This is the fixed housing in which a load-handling arm's mast turns by hand. All depths run down from its top face.

- Two opposed taper roller bearings, 110 mm outside. The cups' backs face each other at 40 and 152 mm. A 12 mm wide shaft seal of the same outside size sits above the upper one.
- The lower bearing's lock nut is 92 mm across and the shaft ends at 193 mm.
- A ring flange, bore 126.5 mm and 15.9 mm thick, is welded on with its lower face at 198.9 mm. The mating flange below has the same bore and must be centred.
- A brake disc lies on the top face: six M6 screws on a 125 mm circle, 234 N m.
- A grease cap closes the bottom: four M4 screws on a 118 mm circle.

The arm tips the housing with 2.8 kN m. Metal dust is about. We need 120 a year.

The housing must keep two bearing seats in line under 2.8 kN m, so it is one piece, turned from S355 hollow bar. The seats are bored to N7 after the flange is welded on: the cups are pressed in, and the weld's heat would pull a finished seat out of round.

Both seats measure 109.98 mm and open outward, so tools and cups enter from the ends. A 101.6 mm throat between them leaves a 4.2 mm shoulder behind each cup. The upper seat runs on to the top face and takes the seal too.

Outside, 140 mm leaves a 15 mm wall, enough for the disc's M6 threads, 14 mm deep. At 183 mm the body steps down to a 126 mm spigot. The flange rests against this step, and the spigot goes through it and stands out 4 mm to centre the flange below. The spigot carries none of the tipping, which leaves the body above it, through the fillet weld on the flange's upper face. That weld is the weakest section: with a 6 mm throat it has 96,600 mm³, and 2.8 kN m gives 29 MPa. The spigot's end face holds the cap's M4 threads, with 2 mm of steel on either side below the chamfers.

The part in CadQuery (millimetres):

```python
"""Column housing, drawn upside down: its mouth, which is the top face, lies on z = 0, and z runs down from there."""

import cadquery as cq

T16 = 15.88
PITCH = {4: 0.7, 5: 0.8, 6: 1, 8: 1.25, 10: 1.5, 12: 1.75, 16: 2}
EDGE = 0.8
BEARING_OD, BEARING_WIDTH = 110, 25  # 32014
SEAL_W = 12
SPREAD = 112
HOUSING_D, HOUSING_L = 140, 183
THROAT = 101.6
SPIGOT = 126
PILOT = 4
BORE_FIT = -0.022
CAP_CIRCLE = 118
CAP_SCREWS = 4
CAP_TAP = 9
DISC_CIRCLE = 125
DISC_SCREWS = 6
DISC_TAP = 14

# Depths from the housing's mouth: first cup's back, second cup's back, joint face, spigot's end
CUP = SEAL_W + 3 + BEARING_WIDTH
FAR_CUP = CUP + SPREAD
FACE = HOUSING_L + T16
END = FACE + PILOT


def tapped(places, d, depth):
    """At the places of a workplane: blind threads down its -z, drilled three pitches deeper."""
    core, pitch = d - PITCH[d], PITCH[d]
    drilled = depth + 3 * pitch
    thread = (
        cq.Workplane("XZ")
        .polyline([(0, 0), (d / 2, 0), (d / 2, -depth), (core / 2, -depth), (core / 2, -drilled), (0, -drilled - 0.3 * core)])
        .close()
        .revolve(360, (0, 0, 0), (0, 1, 0))
        .val()
    )
    return places.eachpoint(lambda loc: thread.moved(loc), useLocalCoordinates=True)


od = BEARING_OD + BORE_FIT
housing = (
    cq.Workplane("XY")
    .circle(HOUSING_D / 2)
    .extrude(HOUSING_L)
    .faces(">Z")
    .workplane()
    .circle(SPIGOT / 2)
    .extrude(END - HOUSING_L)
    .faces(">Z")
    .workplane()
    .cboreHole(THROAT, od, END - FAR_CUP)  # seat of the second cup
    .faces("<Z")
    .workplane()
    .hole(od, CUP)  # seat of seal and first cup
    .faces("<Z or >Z")
    .edges()
    .chamfer(EDGE)
)

mouth = cq.Workplane(cq.Plane(origin=(0, 0, 0), xDir=(1, 0, 0), normal=(0, 0, -1)))
far_end = cq.Workplane("XY", origin=(0, 0, END))

result = (
    housing
    .cut(tapped(mouth.polarArray(DISC_CIRCLE / 2, 0, 360, DISC_SCREWS), 6, DISC_TAP))
    .cut(tapped(far_end.polarArray(CAP_CIRCLE / 2, 45, 360, CAP_SCREWS), 4, CAP_TAP))
)
```
